On two slides of a tilting rig, a carriage pushes and pulls a link that runs well above it. This part joins the two.

Datum: the carriage's front edge, its centre line and its top face.
- The carriage top is 80 mm long and 86 mm wide. It has M8 threads at (32, ±17), (47, ±33) and (68, ±17), and 6.1 mm dowel holes at (70, ±34).
- The link's joint has an 80 mm flange with a 42 mm pilot, 2 mm long, and four M6 threads on a 68 mm circle at 45°. It seats in the plane of the front edge, facing forward, with its axis 85 mm up. Screws can only come from behind.
- Load: 5 kN along the axis, either way.
- Nothing may reach beyond the carriage's length or width.
- 40 a year; dry hall.

5 kN at 85 mm tips the foot with 425 N m. The part is therefore an upright wall on a foot, tied by a central rib, milled from a block of 6061-T6. At 40 a year a casting pattern would not pay.

The wall is 16 mm thick, the foot 12 mm and the rib 10 mm. Just above the foot the moment is 5,000 x 73 = 365 N m. Wall and rib together have about 813,000 mm⁴ there, so the rib's edge sees about 25 MPa. The rib meets the wall at 108 mm, above the link's axis.

Under push, the most loaded M8 takes about 2.9 kN. A rib of 10 mm leaves room for the screw heads at ±17 mm on both sides.

A 42 mm recess, 3 mm deep, centres the flange. The M6 heads sink 7 mm into the back of the wall. The dowel holes are reamed to 6 mm, so the dowels are tight in the bracket.

CAD program (CadQuery, mm):

```python
"""Push bracket."""

import cadquery as cq

UNIT_W = 86
HALF = UNIT_W / 2
WALL_T, FOOT_T, RIB_T, ROOT_R, RIB_R = 16, 12, 10, 6.5, 4
CARRIAGE_L = 80
LEAD_IN = 0.5
PUSH_BRACKET = {"foot": CARRIAGE_L, "axis": 85, "rib_l": 76, "rib_h": 108}
FLANGE_PCD = 68
FLANGE_PILOT_D = 42
FLANGE_PILOT_L = 2
M = {6: {"clear": 6.6, "counterbore": 11}, 8: {"clear": 9, "counterbore": 14}}
DOWEL_D = 6


def pairs(*spots):
    return [(x, side * y) for x, y in spots for side in (-1, 1)]


CARRIAGE_SCREWS = pairs((32, 17), (47, 33), (68, 17))
CARRIAGE_DOWELS = pairs((70, 34))
SINK_M6 = 7


def arch(axis, length):
    """A wall with a round top about its axis."""
    return (
        cq.Workplane("YZ")
        .moveTo(-HALF, 0)
        .lineTo(HALF, 0)
        .lineTo(HALF, axis)
        .threePointArc((0, axis + HALF), (-HALF, axis))
        .close()
        .extrude(length)
    )


def knee_side(foot, height, rib_l, rib_h):
    """Foot, rib and wall of a bracket, seen from the side."""
    return (
        cq.Workplane("XZ")
        .polyline([(0, 0), (foot, 0), (foot, FOOT_T), (rib_l, FOOT_T), (WALL_T, rib_h), (WALL_T, height), (0, height)])
        .close()
        .extrude(HALF + 1, both=True)
        .edges(cq.selectors.BoxSelector((WALL_T - 1, -1, FOOT_T - 1), (rib_l + 1, 1, rib_h + 1)))
        .fillet(ROOT_R)
    )


def knee_recess(foot, height, floor, past=20):
    """The room beside a bracket's rib, with the blend along the rib."""
    return (
        cq.Workplane("XZ", origin=(WALL_T, -floor, FOOT_T))
        .rect(foot + past - WALL_T, height + past - FOOT_T, centered=False)
        .extrude(HALF)
        .edges("|Y")
        .edges("<X and <Z")
        .fillet(ROOT_R)
        .faces(">Y")
        .edges()
        .fillet(RIB_R)
    )


foot, axis = PUSH_BRACKET["foot"], PUSH_BRACKET["axis"]

height = axis + HALF
recess = knee_recess(foot, height, RIB_T / 2)
bracket = (
    knee_side(foot, height + 1, PUSH_BRACKET["rib_l"], PUSH_BRACKET["rib_h"])
    .intersect(arch(axis, foot))
    .cut(recess)
    .cut(recess.mirror("XZ"))
)

# The seat of a flange yoke on a bracket; its screws come from behind.
bracket = (
    bracket.copyWorkplane(cq.Workplane("YZ", origin=(0, 0, axis)))
    .circle(FLANGE_PILOT_D / 2)
    .cutBlind(FLANGE_PILOT_L + 1)
    .faces("<X")
    .edges(cq.selectors.RadiusNthSelector(0))
    .chamfer(LEAD_IN)
    .copyWorkplane(cq.Workplane("YZ", origin=(WALL_T, 0, axis)))
    .polarArray(FLANGE_PCD / 2, 45, 360, 4)
    .cboreHole(M[6]["clear"], M[6]["counterbore"], SINK_M6, WALL_T)
)

bracket = (
    bracket.copyWorkplane(cq.Workplane("XY", origin=(0, 0, FOOT_T)))
    .pushPoints(CARRIAGE_SCREWS)
    .hole(M[8]["clear"], FOOT_T)
    .copyWorkplane(cq.Workplane("XY", origin=(0, 0, FOOT_T)))
    .pushPoints(CARRIAGE_DOWELS)
    .hole(DOWEL_D, FOOT_T)
)

result = bracket
```
